A robot's skirt is a bell of two ABS half shells, 3 mm thick, that meet edge to edge in a vertical seam at each side. This part joins them from behind, one at each seam, 600 a year. The shells run from 25 to 937 mm above the floor; their inside radius is 249 mm up to a height of 120 mm, about 240 at 375, 190 at 690, 130 at 880 and 113 above 925. The skirt is lowered over a base plate of 246 mm radius, which has notches 34 mm wide and 3 mm deep at the seams. It also stands round a waist plate of 111 mm radius at 926 to 931 mm. The seam is filled and painted, so it must not step or crack when the skirt is knocked.

Butted 3 mm edges give little area for adhesive and nothing to line them up. A strip 30 mm wide laps each shell by 15 mm, does both jobs and still passes the 34 mm notch.

The strip has to follow a double curve, so it is vacuum-formed to the inside of the shell. It is ABS like the shells, so both bond with the same adhesive and swell alike with heat. It lies 0.2 mm behind them, which is the room for the adhesive.

A thickness of 2 mm leaves the strip's inner face at a radius of 246.8 mm near the base plate. It starts at the hem and stops at 905 mm. Higher up, the waist plate leaves only 2 mm inside the shell, and a strip with its adhesive would touch it.

The part in CadQuery (millimetres):

```python
"""Skirt strip."""

import math
import cadquery as cq

WALL = 3
BOND = 0.2
STRIP_W, STRIP_T = 30, 2  # a formed strip behind each long seam lines the halves up and laps both
SKIRT_STRIP_TOP = 905
HEM_Z = 25
WAIST_R = 116
SKIRT = [(5, 252), (120, 252), (200, 251), (290, 248), (375, 243), (455, 235), (545, 223), (615, 210), (690, 193), (760, 175), (830, 153),
         (880, 133), (910, 119), (925, WAIST_R), (965, WAIST_R)]  # height, radius


def even(rows, count):
    """Rows at even steps, on curves that pass through the given ones and never overshoot them."""
    steps = [math.hypot(b[0] - a[0], max(abs(v - u) for u, v in zip(a[1:4], b[1:4]))) for a, b in zip(rows, rows[1:])]
    rates = [[(v - u) / h for u, v in zip(a, b)] for a, b, h in zip(rows, rows[1:], steps)]
    slopes = [rates[0], *([2 * p * q / (p + q) if p * q > 0 else 0 for p, q in zip(a, b)] for a, b in zip(rates, rates[1:])), rates[-1]]
    out = []
    for i in range(count):
        s, k = i * sum(steps) / (count - 1), 0
        while k < len(steps) - 1 and s > steps[k]:
            s, k = s - steps[k], k + 1
        t, h = s / steps[k], steps[k]
        out.append([(1 + 2 * t) * (1 - t) ** 2 * a + t * (1 - t) ** 2 * h * p + t * t * (3 - 2 * t) * b + t * t * (t - 1) * h * q
                    for a, b, p, q in zip(rows[k], rows[k + 1], slopes[k], slopes[k + 1])])
    return out


def skirt_body(depth=0.0):
    """A round bell, its surface sunk by depth along the normal."""
    line = [cq.Vector(r, 0, z) for z, r in even(SKIRT, 56)]
    ways = [(line[min(k + 1, len(line) - 1)] - line[max(k - 1, 0)]).normalized() for k in range(len(line))]
    rings = [cq.Wire.makeCircle(p.x - w.z * depth, cq.Vector(0, 0, p.z + w.x * depth), cq.Vector(0, 0, 1)) for p, w in zip(line, ways)]
    return cq.Workplane(obj=cq.Solid.makeLoft(rings))


x = (0, 700)
z = (HEM_Z, SKIRT_STRIP_TOP)

strip = (
    cq.Workplane("XY", origin=(-x[1], 0, z[0]))
    .box(x[1] - x[0], STRIP_W, z[1] - z[0], centered=(False, True, False))
    .intersect(skirt_body(WALL + BOND))
    .cut(skirt_body(WALL + BOND + STRIP_T))
)

result = strip
```
